Needed 30,000 times a year, this axle carries the rocking vane and the ratchet drum of a suction pool cleaner, under chlorinated water with sand in it. Measured along the axis from the vane's middle, two plugs hold it in blind 6.1 mm bores, with their mouths at -29.5 and 53.0 mm and their floors at -36.4 and 59.9 mm; a plastic sleeve with a 6.2 mm bore rocks on it from -29.3 to 38 mm, 13 degrees each way at 500 beats a minute, and the drum turns on it beyond that. The vane loads it with up to 83 N at its middle, and the owner must be able to draw it out by hand.

With 83 N at 29.5 mm from one support and 53 mm from the other, the bending moment is 1.6 N m. A 6 mm pin then sees 74 MPa and bends less than 0.1 mm. That suits 316 stainless, which also stands chlorinated water better than the common grades.

The pin is plain, without grooves or clips, so that it slides out once a plug is off. It has 0.1 mm of play in the plugs and 0.2 mm in the sleeve. The bore floors lie 96.3 mm apart; a length of 95.5 mm leaves about 0.8 mm, so the pin never pushes a plug out.

It is sawn from 1/4 inch rod and ground to size, since the plastic sleeve rubs on it all its life. Both ends are faced and get 0.5 mm chamfers to enter the bores.

CAD program (CadQuery, mm):

```python
"""Oscillator shaft, drawn along z from its end at z = 0. With its end play shared evenly, that end lies at -36 mm from the vane's middle."""

import cadquery as cq

CHAMFER = 0.5  # on the ends of metal pieces
OSC_SHAFT_D = 6
OSC_SHAFT_L = 95.5

result = (
    cq.Workplane("XY")
    .circle(OSC_SHAFT_D / 2)
    .extrude(OSC_SHAFT_L)
    .faces("<Z or >Z")
    .edges()
    .chamfer(CHAMFER)
)
```
